If a jack stand's latch lets go, this pin must catch the toothed post. The user slides it across by hand.

- Datum: the underside of the tooth above the pin, and the line of the tooth tips.
- The gap below that tooth is 6 mm deep. At the root it is 4.5 mm high, then it slopes out to 13.5 mm below the underside at the tips.
- The loaded post settles by 1.2 mm and must not touch the pin. A failed latch may let it drop 5 mm at most.
- The latch lies below: 5.5 mm behind the tips, its top is 17.7 mm down.
- Two 3.42 mm steel cheeks, 25.4 mm apart inside, get openings cut to this pin's section with 0.3 mm of play.
- It must hold against shaking out, by a bought ball plunger 5 mm in diameter and 6 long, and carry a ring of 1.3 mm wire.
- Load: 19.6 kN, once. Damp and salt. 60,000 a year.

The tooth gap is a triangle, and a round pin would fill it poorly. I use a wedge section, 12.5 mm wide and 15.5 high to its sharp corners, with a flat top under the tooth and a slanted front that follows the gap. Its top lies 2.2 mm below the tooth. The settled post stays 1 mm clear, and the drop is about 3 mm even with the pin low in its openings.

Each cheek takes 9.8 kN, which shears the section of nearly 95 mm² at about 105 MPa. Bending is harder on it. The cheeks' middles are 28.8 mm apart, so a tooth that bears only at its middle puts 141 N·m on the pin, or about 1,100 MPa at its edges. I therefore choose 42CrMo4 at 36 HRC, zinc plated. It yields near 1,000 MPa, so the pin may bend slightly in that worst case, but it has the reserve to hold the load once: yielded right through, half the section pushes and half pulls with 47 kN each, about 5 mm apart, which carries about 235 N·m. A pin that has caught the post must be replaced.

Investment casting gives the section, its 1 mm edge radii and a tapered 3 mm lead in one piece. The pin is 47.5 mm long and passes both cheeks. A 5.1 mm hole in the slanted face puts the plunger's ball just beyond the far cheek, and a 3 mm hole at the near end takes the ring. Retaining compound holds the plunger in its hole, flush with the face.

The model, in CadQuery:

```python
"""Locking pin. It fills the tooth gap above the latch, and bears in both cheeks if the latch lets go. A ball behind the far cheek keeps it in.

The origin is midway between the cheeks, on the square corner of the section: 2.2 below the tooth's underside and 5.5 behind the tooth tips.
x runs to the ring's end, y to the rear, z up.
"""

from math import atan2, cos, sin
import cadquery as cq

WEDGE_W, WEDGE_H, WEDGE_R = 12.5, 15.5, 1  # to the section's sharp corners
WEDGE_Y = 9  # the pin's rear face; this and EYE_Y are measured from the middle of the stand
WEDGE_L, WEDGE_END = 47.5, 22
WEDGE_LEAD, LEAD_ANGLE = 3, 15
DETENT_L = 6
DETENT_HOLE, DETENT_X, DETENT_DOWN = 5.1, -19, 8.5  # just beyond the far cheek; down the pin's slanted face
EYE_D, EYE_X, EYE_Y = 3, 18.5, 1
WEDGE_SLANT = atan2(WEDGE_W, WEDGE_H)
DETENT_SEAT = cq.Plane(
    origin=(DETENT_X, DETENT_DOWN * sin(WEDGE_SLANT) - WEDGE_W, -DETENT_DOWN * cos(WEDGE_SLANT)),
    xDir=(1, 0, 0),
    normal=(0, -cos(WEDGE_SLANT), -sin(WEDGE_SLANT)),
)

# The locking pin's section about its square corner
wedge = (
    cq.Sketch()
    .polygon([(0, 0), (-WEDGE_W, 0), (0, -WEDGE_H), (0, 0)])
    .vertices()
    .fillet(WEDGE_R)
    .reset()
)

shoulder = cq.Workplane("YZ", origin=(WEDGE_END - WEDGE_L + WEDGE_LEAD, 0, 0))
lead = shoulder.placeSketch(wedge).extrude(-WEDGE_LEAD, taper=LEAD_ANGLE)
pin = shoulder.placeSketch(wedge).extrude(WEDGE_L - WEDGE_LEAD).union(lead)

eye = (
    cq.Workplane("XY")
    .center(EYE_X, EYE_Y - WEDGE_Y)
    .circle(EYE_D / 2)
    .extrude(WEDGE_H, both=True)
)
detent = cq.Workplane(DETENT_SEAT).circle(DETENT_HOLE / 2).extrude(-DETENT_L)

result = pin.cut(eye).cut(detent)
```
